A welding torch is held on a robot by its 30 mm barrel, which lies in a half-round seat in a holder; this part is the other half and presses the barrel home. The holder's clamping face is 54 mm wide and 50 mm long, lies 0.5 mm behind the barrel's axis, and has four M5 threads, 21 mm either side of the axis and 12 and 38 mm from one end. A pin in the holder stops the torch from twisting, bending at the clamp stays under 43 N m, the torch is exchanged on site among spatter, weight at the wrist should be low, and 3,000 are needed a year.

The cap must squeeze the barrel before it meets the holder. Its face therefore stops 0.5 mm short of the barrel's axis, which leaves a 1 mm gap between the halves.

It covers the holder's 54 × 50 mm face and reaches 20 mm from the axis, so 5 mm of metal remains over the crown of the 30 mm seat. The 5.5 mm screw holes, 21 mm out, have 3.25 mm of wall toward the barrel and as much toward the edge.

With the screw rows 26 mm apart, 43 N m asks 43 / 0.026 / 2 = 830 N of each screw, a small part of what an M5 can clamp. Aluminium 6061-T6 is strong enough and light. Milled from bar standing on end, the seat is part of the outline and comes out in the same cut as the sides.

The part in build123d (millimetres):

```python
"""Clamp cap."""

from build123d import *

WAYS = {"+X": (1, 0, 0), "-X": (-1, 0, 0), "+Y": (0, 1, 0), "-Y": (0, -1, 0), "+Z": (0, 0, 1), "-Z": (0, 0, -1)}


def seat(x, y, z, way):
    """A place on a face that looks that way."""
    return Plane((x, y, z), x_dir=(0, 1, 0) if "X" in way else (1, 0, 0), z_dir=WAYS[way]).location


def spots(place, points, height=0):
    return [place * Pos(x, y, height) for x, y in points]


CLEARANCE = {3: 3.4, 4: 4.5, 5: 5.5, 6: 6.6, 8: 9, 10: 11, 16: 18}
CLAMP_SPAN, CLAMP_WIDTH, CLAMP_CAP, CLAMP_GAP, BARREL = (84, 134), 54, 20, 1, 30
CLAMP_SCREWS = [(y, z) for y in (-21, 21) for z in (96, 122)]
DOWN = (Align.CENTER, Align.CENTER, Align.MAX)


def outline(corners, *discs):
    """A sketch through corners (x, y, radius), joined with discs (x, y, diameter)."""
    if sum(a[0] * b[1] - b[0] * a[1] for a, b in zip(corners, [*corners[1:], corners[0]])) < 0:
        corners = corners[::-1]
    with BuildSketch() as sketch:
        Polygon(*[corner[:2] for corner in corners], align=None)
        for x, y, radius in corners:
            if radius:
                fillet(sketch.vertices().sort_by_distance((x, y, 0))[0], radius)
        for x, y, diameter in discs:
            with Locations((x, y)):
                Circle(diameter / 2)
    return sketch.sketch


def holes(places, diameter, depth, above=0):
    """Cuts plain holes under the places, and clears the room above them."""
    with Locations(*[place * Pos(0, 0, above) for place in places]):
        Cylinder(diameter / 2, depth + above, align=DOWN, mode=Mode.SUBTRACT)


start, end = CLAMP_SPAN
with BuildPart() as cap:
    extrude(Plane.XY.offset(start) * outline([(CLAMP_GAP / 2, -CLAMP_WIDTH / 2, 0), (CLAMP_CAP, -CLAMP_WIDTH / 2, 1.5),
                                              (CLAMP_CAP, CLAMP_WIDTH / 2, 1.5), (CLAMP_GAP / 2, CLAMP_WIDTH / 2, 0)]), end - start)
    holes([Pos(0, 0, end)], BARREL, end - start)
    holes(spots(seat(CLAMP_CAP, 0, 0, "+X"), CLAMP_SCREWS), CLEARANCE[5], CLAMP_CAP)

result = cap.part
```
